The part carries a robot's wrist and hand and turns them about the forearm. Loads are 6 N·m of drive torque at peak and 6 N·m of bending.

Distances run back from its front mounting face:
- Two 6804 bearings, 20 mm bore, at 6 to 13 and 17 to 24 mm, with a spacer between.
- Gear, 17 mm bore, 24 to 36.5 mm, on a 3 x 3 x 8 key.
- Locknut M15 x 1, 5 mm thick, behind the gear. At 15 N·m it clamps the whole stack with about 5 kN.
- The fixed housing ends at 6 mm and is 42 mm across. An encoder ring, 52 mm bore and 57 mm outside, is bonded on around it at 5 mm.
- In front: two rails, 19.5 mm each side of the axis, each with M2.5 threads 5 mm above and 8 mm below it. A post with M3 threads 15 mm below (4 mm each side) and 22.5 mm below.
- A 3 mm stop pin, 19.8 mm above the axis, points backward.
- One M2 shell screw enters radially, near the top.

Three 2 mm cables pass through. Room: 60 mm round.

Flange and stem are one piece, so no joint lies between the mounting face and the bearings. I turn it from 7075-T6, with all seats and the thread in one chucking so that they run true.

The stem steps down from 20 mm at the bearings to 17 at the gear and 15 at the thread, in the order in which the parts slide on. A 23 mm shoulder takes the clamped stack. The 11 mm bore passes the cables. Under the thread it leaves about 54 mm², so the nut's 5 kN gives 93 MPa.

The keyway is only 1.5 mm deep, which leaves 1.5 mm over the bore. At 6 N·m the key pushes with 6 / 0.0085 = 706 N on about 7.5 mm², or 94 MPa.

The flange is 58 mm across and 5 mm thick. The rails' and post's screws enter from behind with sunk heads, so they stay clear of the housing. The rim has a blind M2 hole for the shell, and the stop pin is pressed through the flange.

The model, in build123d:

```python
"""Roll spindle. z runs forward along its axis, with the front mounting face at z = 136; y points up."""

import math
from functools import cache
from build123d import *

Z = Vector(0, 0, 1)


def frame(origin, z_dir, x_dir=None):
    return Location(Plane(origin, x_dir=x_dir, z_dir=z_dir))


PITCH = {2: 0.4, 2.5: 0.45, 3: 0.5, 4: 0.7, 5: 0.8}
CLEAR = {2: 2.4, 2.5: 2.9, 3: 3.4, 4: 4.5, 5: 5.5}
SINK = {2: 4.5, 2.5: 5.6, 3: 6.75, 4: 9}  # ISO 10642 heads
POINT = 0.3  # a drill's point, in diameters
PRESS = 0.02


def polar(r, angle):
    return r * math.cos(math.radians(angle)), r * math.sin(math.radians(angle))


def plain(spots, along, d, depth, **more):
    return [dict(at=tuple(p), along=tuple(along), d=d, depth=depth, **more) for p in spots]


def sunk(spots, along, m, depth):
    return plain(spots, along, CLEAR[m], depth, sink=SINK[m])


def reamed(spots, along, d, depth, blind=False):
    return plain(spots, along, d, depth, ream=True, blind=blind)


def tapped(spots, along, m, depth, blind=False):
    return plain(spots, along, m, depth, tap=True, blind=blind)


def bit(h):
    """The room that one hole takes, from its mouth along +z."""
    r, depth, lip = h["d"] / 2, h["depth"], h.get("sink", 0) / 2
    points = [(0, 0), (lip, 0), (r, lip - r)] if lip else [(0, 0), (r, 0)]
    points.append((r, depth))
    if h.get("blind"):
        core = r - PITCH[h["d"]] / 2 if h.get("tap") else r - 0.05
        depth += 2 * PITCH[h["d"]] if h.get("tap") else 1
        points += [(core, h["depth"]), (core, depth)]
        depth += 2 * core * POINT
    return Solid.revolve(Face(Wire.make_polygon([(a, 0, b) for a, b in [*points, (0, depth)]])), 360, Axis.Z)


def drill(holes):
    add([frame(h["at"], h["along"]) * bit(h) for h in holes], mode=Mode.SUBTRACT)


def chamfered(profile):
    """A section's corners (r, z); a third number is that corner's chamfer."""
    out = []
    for k, p in enumerate(profile):
        for q in (profile[k - 1], profile[(k + 1) % len(profile)]) if len(p) > 2 else (None,):
            share = p[2] / math.dist(p[:2], q[:2]) if q else 0
            out.append(tuple(round(p[i] + share * (q[i] - p[i]), 4) if q else p[i] for i in (0, 1)))
    return out


def outline(points, plane=Plane.XY):
    return plane * Face(Wire.make_polygon([(*p, 0) for p in points]))


def section(profile):
    return outline(chamfered(profile), Plane.XZ)


@cache
def parallel_key(w, length, high=None):
    """DIN 6885 A, along z from 0, its back on x = 0."""
    with BuildPart() as key:
        with BuildSketch(Plane.YZ):
            with Locations((0, length / 2)):
                SlotOverall(length, w, rotation=90)
        extrude(amount=high or w)
    return key.part


SPUR_X = 99.5
ROLL_STOP_R = 19.8
ROLL_STOP_PIN = 3
ROLL_BEARINGS = (112, 123)
SPINDLE_FACE, SPINDLE_FLANGE, SPINDLE_R, SPINDLE_BORE, GEAR_SEAT = 136, 131, 29, 5.5, 8.5
NUT_R = 7.5
NUT_T = 5
SPINDLE_KEY, SPINDLE_KEY_X, SPINDLE_KEY_LONG, SPINDLE_KEY_FLOOR = 3, 102.7, 8, 7
RAIL_Y = 17
RAIL_T = 5
RAIL_SCREWS = (5, -8)
RAIL_MID = RAIL_Y + RAIL_T / 2
SPINDLE_TIP = SPUR_X - NUT_T
SPINDLE = [(SPINDLE_BORE, SPINDLE_TIP, 0.3), (NUT_R, SPINDLE_TIP, 0.7), (NUT_R, SPUR_X + 2.2), (GEAR_SEAT, SPUR_X + 2.2, 0.3), (GEAR_SEAT, ROLL_BEARINGS[0] + 0.3), (10, ROLL_BEARINGS[0] + 0.3, 0.3), (10, SPINDLE_FLANGE - 1), (11.5, SPINDLE_FLANGE - 1),
           (11.5, SPINDLE_FLANGE), (SPINDLE_R, SPINDLE_FLANGE, 0.3), (SPINDLE_R, SPINDLE_FACE, 0.3), (SPINDLE_BORE, SPINDLE_FACE, 0.8)]
RIM_ANGLE = 81  # of the shell's screw in the flange's rim
POST_SCREWS = [(-4, -15), (4, -15), (0, -22.5)]
RAIL_FOOT_HOLES = sunk([(s * RAIL_MID, z, SPINDLE_FLANGE) for s in (1, -1) for z in RAIL_SCREWS], Z, 2.5, SPINDLE_FACE - SPINDLE_FLANGE)
POST_FOOT_HOLES = sunk([(*p, SPINDLE_FLANGE) for p in POST_SCREWS], Z, 3, SPINDLE_FACE - SPINDLE_FLANGE)
SPINDLE_HOLES = RAIL_FOOT_HOLES + POST_FOOT_HOLES + reamed([(0, ROLL_STOP_R, SPINDLE_FLANGE)], Z, ROLL_STOP_PIN - PRESS, SPINDLE_FACE - SPINDLE_FLANGE)
SPINDLE_HOLES += tapped([(*polar(SPINDLE_R, RIM_ANGLE), (SPINDLE_FLANGE + SPINDLE_FACE) / 2)], (*polar(-1, RIM_ANGLE), 0), 2, 5.2, blind=True)

with BuildPart() as spindle:
    revolve(section(SPINDLE), Axis.Z)
    add(Pos(SPINDLE_KEY_FLOOR, 0, SPINDLE_KEY_X) * parallel_key(SPINDLE_KEY, SPINDLE_KEY_LONG), mode=Mode.SUBTRACT)
    drill(SPINDLE_HOLES)

result = spindle.part
```
